Eight infrared range sensors look outward from the front rim of a robot's deck. Each needs a holder.

- The sensor's ears lie in a plane 207 mm from the deck's centre, square to the radius. Its beam is 7.5 mm above the deck.
- The ears have 3.2 mm holes 37 mm apart, at beam height. They are 7.5 mm high and 44.5 mm wide over all.
- The sensor's body is 13 mm high, and its plug goes in from above, just in front of the ears.
- The deck is 10 mm HDPE and may be drilled.
- The stations are 14° apart, and neighbours mustn't touch. Keep everything outside a radius of 180 mm.
- The front caster's screw stands midway between the two middle stations, 185 mm from the deck's centre. Its washers are 18 mm across and rise 4.1 mm above the deck; keep clear of them.
- Loads are the sensor's few grams and the pull of a hand on its plug.
- Dry rooms. A sensor must be replaceable with hand tools.
- Quantity: 80 a year.

An upright face and a foot are all that's needed, so this is 1.5 mm 5052 sheet, laser-cut and bent once. The sensor's two holes are drilled after bending, so their height doesn't depend on the bend.

The face is 46 mm wide, just over the ears. It is 12.5 mm high and so ends below the sensor's top at 14 mm, out of the plug's way. With an inner radius of 1.5 mm, the bend is over 3 mm above the deck, and the ears start at 3.75 mm, on flat metal. The 3.4 mm holes take M3 screws with nuts.

The foot runs 17 mm inward and has two holes, 18 mm apart, for 2.9 mm tapping screws. At its inner end, the 14° step leaves only 46.7 mm a station. A straight foot would nearly touch its neighbour, and at the two middle stations it would run 2.6 mm into the caster's washers. So from 7 mm inward it tapers to 30 mm, which clears the washers by 0.9 mm.

The part in CadQuery (millimetres):

```python
"""Sensor bracket. The sensor's ears lie against y = 0, 207 mm from the deck's centre; +y runs toward that centre, and z = 0 is the deck's top."""

import cadquery as cq

SIDES = (-1, 1)  # either side of the bracket's middle
CLEAR = {3: 3.4, 4: 4.5, 5: 5.5, 6: 6.6}
SENSOR_HOLES = 37
SENSOR_Z = 7.5
TIN_T, TIN_W, TIN_H, TIN_FOOT, TIN_HEEL_W, TIN_SCREWS = 1.5, 46, 12.5, 17, 30, [(-9, 12), (9, 12)]  # bracket


def bent_side(t, r, high, foot):
    """An L in side view, with the inner radius r."""
    return (
        cq.Workplane("YZ")
        .moveTo(r + t, 0)
        .lineTo(foot, 0)
        .lineTo(foot, t)
        .lineTo(r + t, t)
        .tangentArcPoint((t, r + t), relative=False)
        .lineTo(t, high)
        .lineTo(0, high)
        .lineTo(0, r + t)
        .tangentArcPoint((r + t, 0), relative=False)
        .close()
    )


TIN_TOE, TIN_CORNER = 7, 2

side = bent_side(TIN_T, TIN_T, TIN_H, TIN_FOOT)
half = [(TIN_W / 2, 0), (TIN_W / 2, TIN_TOE), (TIN_HEEL_W / 2, TIN_FOOT)]
outline = cq.Workplane("XY").polyline(half + [(-x, y) for x, y in reversed(half)]).close().extrude(TIN_H)
screw_holes = cq.Workplane("XY").pushPoints(TIN_SCREWS).circle(CLEAR[3] / 2).extrude(2 * TIN_T, both=True)
sensor_holes = (
    cq.Workplane("XZ")
    .pushPoints([(s * SENSOR_HOLES / 2, SENSOR_Z) for s in SIDES])
    .circle(CLEAR[3] / 2)
    .extrude(2 * TIN_T, both=True)
)

bracket = (
    side.extrude(TIN_W / 2, both=True)
    .intersect(outline)
    .edges("|Y")
    .edges(">Z")
    .fillet(TIN_CORNER)
    .cut(screw_holes)
    .cut(sensor_holes)
)

result = bracket
```
